The vacuum hand of a robot that works among people has a flat plate with square edges. This part covers those edges, all round. Positions are from the plate's centre.

- Plate with its lid: 318 x 156 mm, corner radius 46 mm, 19 mm high.
- A plastic hood, 326 x 164 mm, stands on top. The cover should meet it without a step of more than 2 mm.
- Eight suction cups, 54 mm across, hang under the plate at x = ±38 and ±114, y = ±39. Their lips are 24 mm below it and must meet the carton first.
- M4 screws come up from below at (±148, ±25), through the plate into the hood.
- It meets hands and carton edges. 150 a year.

I treat it as a shallow tray that slips on from below. Its wall is 4.4 mm thick and 19 mm high, with 0.6 mm of play round the plate. Outside it measures 328 x 166 mm, 1 mm beyond the hood on each side. The lower edge, which a hand meets first, is rounded by 3 mm.

A floor only 2 mm thick hooks under the plate, so the cups still hang 22 mm lower. Its opening is 286 x 144 mm and clears the outermost cups by 2 mm. At the ends this leaves ledges about 17 mm wide, and there the four screws pass through. They hold plate, hood and bumper together, so it needs no fixings of its own.

PA12 is tough enough for knocks. At 150 a year I print it from powder and save a mould over 300 mm long.

That process sets the fit. Powder printing holds about 0.3%, which is 1 mm on the tray's length. With 0.3 mm of play on each side, the inside could come out 0.4 mm shorter than the plate; with 0.6 mm it is still 0.2 mm longer at worst. The screw holes, 296 mm apart, can be 0.4 mm off at each end. The usual 4.5 mm for M4 allows only 0.25 mm, so they are 5 mm, which allows 0.5 mm.

The part in CadQuery (millimetres):

```python
"""Bumper."""

import cadquery as cq

GRIP_L, GRIP_W, GRIP_R = 326, 164, 50
BUMPER_T = 4
BUMPER_H = 19


def clear(m):
    return {2: 2.4, 3: 3.4, 4: 4.5, 5: 5.5, 6: 6.6, 8: 9}[m]


SHELL_SCREWS = [(x, y) for x in (-148, 148) for y in (-25, 25)]


def grip_outline(inset):
    return cq.Sketch().rect(GRIP_L - 2 * inset, GRIP_W - 2 * inset).vertices().fillet(GRIP_R - inset)


bumper = (
    cq.Workplane("XY", origin=(0, 0, -2))
    .placeSketch(grip_outline(-1))
    .extrude(BUMPER_H + 2)
    .faces("<Z")
    .edges()
    .fillet(3)
)

# the play takes up powder printing's 0.3%
pocket = cq.Workplane("XY").placeSketch(grip_outline(BUMPER_T - 0.6)).extrude(BUMPER_H)

opening = (
    cq.Workplane("XY")
    .rect(2 * SHELL_SCREWS[-1][0] - 10, GRIP_W - 20)
    .extrude(-2)
    .edges("|Z")
    .fillet(30)
)

# wider, as each end's holes can be 0.4 off
screw_holes = cq.Workplane("XY").pushPoints(SHELL_SCREWS).circle((clear(4) + 0.5) / 2).extrude(-3)

result = bumper.cut(pocket).cut(opening).cut(screw_holes)
```
